The quick release of a hand plane's blade clamp is a small lever with a cam, worked by the thumb. 8,000 a year.

From its pivot pin, 4 mm across:
- It turns in a slot 7.2 mm wide in the clamp plate. The slot's end wall is 6.7 mm from the pin on the side away from the thumb.
- The cam presses on a flat steel leaf spring. Shut, the leaf must lie 8.5 mm from the pin's axis, and the load is about 200 N.
- Opening by about 95° must give at least 2 mm of slack.
- Shut, it must stay shut under load and the knocks of planing, with no separate catch.
- Closing may take 50 N from a thumb at most.
- It is handled at every honing, often with damp hands, and is in full view.

Staying shut without a catch means going over centre. The cam ends in a flat 8.5 mm from the pin, with a rounded corner of 5.5 mm radius beside it. That corner's high point is 8.6 mm out and 15° before the shut position, so the lever drops 0.1 mm onto its flat and the load holds it there. Opened, the side that faces the leaf is 6.3 mm from the pin, which gives 2.2 mm of slack from shut. The same 6.3 mm clears the slot's end wall.

The cam is 6.9 mm thick in its 7.2 mm slot, with a 4.1 mm hole for the pin. Beyond the slot the lever widens into a spoon 14.6 mm across, reaching 37 mm from the pin. I estimate about 20 N to close it; that and the small drop need a trial.

Such a curved shape is best investment cast, in steel for the cam's wear, then drilled, ground on its back, polished and nickel plated.

CAD program (FreeCAD, mm):

```python
"""Cam lever."""

import math

import FreeCAD as App
import Part
from FreeCAD import Vector

PIN_PLAY = 0.1
IRON_T = 2
BREAKER_T = 2
CAM_Z = 13
CAM_T = 6.9
CAM_PIN_D = 4
CAM_LOW, CAM_NOSE, CAM_FLAT = 6.3, 5.5, 4  # the nose lifts 2.3, and drops 0.1 onto the flat 15 degrees past its high point
CAM_BACK = [(0, 5.8), (20, 7.2), (27.5, 6.4), (33, 3.1), (36.9, -2)]
CAM_BELLY = [(35.9, -2.9), (31.6, 0.3), (27, 2.6), (21, 3.3), (14.5, 1.9), (9.2, -1.4), (6.3, -5.7)]
CAM_PLAN = [(9.5, CAM_T / 2), (14, 5.6), (22, 7.3), (31, 6.2), (37.5, 1.2)]
SPRING_T = 0.5
STACK = IRON_T + BREAKER_T


def spline(points, **tangents):
    curve = Part.BSplineCurve()
    curve.interpolate(Points=points, **tangents)
    return curve.toShape()


def extrude_both(edges, direction):
    face = Part.Face(Part.Wire(edges))
    return face.extrude(direction).fuse(face.extrude(direction * -1)).removeSplitter()


def cam_casting():
    flat = STACK + SPRING_T - CAM_Z
    back = [Vector(x, 0, z) for x, z in CAM_BACK]
    belly = [Vector(x, 0, z) for x, z in CAM_BELLY + [(CAM_FLAT, flat)]]
    nose_start = Vector(-CAM_LOW + CAM_NOSE, 0, flat)
    nose_mid = nose_start + Vector(-math.sqrt(0.5), 0, 1 - math.sqrt(0.5)) * CAM_NOSE
    nose_end = Vector(-CAM_LOW, 0, flat + CAM_NOSE)
    heel = Vector(-CAM_LOW, 0, 0)
    side = extrude_both(
        [
            Part.makeLine(back[0], back[1]),
            spline(back[1:], InitialTangent=back[1] - back[0], FinalTangent=Vector(1, 0, -1.7)),
            Part.makeLine(back[-1], belly[0]),
            spline(belly),
            Part.makeLine(belly[-1], nose_start),
            Part.Arc(nose_start, nose_mid, nose_end).toShape(),
            Part.makeLine(nose_end, heel),
            Part.Arc(heel, Vector(-4.4, 0, 4.2), back[0]).toShape(),
        ],
        Vector(0, 10, 0),
    )

    plan = [Vector(x, y, 0) for x, y in CAM_PLAN]
    edge = spline(plan)
    spoon = extrude_both(
        [
            Part.makeLine(Vector(plan[0].x, -CAM_T / 2, 0), Vector(-10, -CAM_T / 2, 0)),
            Part.makeLine(Vector(-10, -CAM_T / 2, 0), Vector(-10, CAM_T / 2, 0)),
            Part.makeLine(Vector(-10, CAM_T / 2, 0), plan[0]),
            edge,
            Part.makeLine(plan[-1], Vector(plan[-1].x, -plan[-1].y, 0)),
            edge.mirror(Vector(0, 0, 0), Vector(0, 1, 0)),
        ],
        Vector(0, 0, 10),
    )
    return side.common(spoon)


pin = Part.makeCylinder((CAM_PIN_D + PIN_PLAY) / 2, 20, Vector(0, -10, 0), Vector(0, 1, 0))

result = cam_casting().cut(pin)
Part.show(result)
```
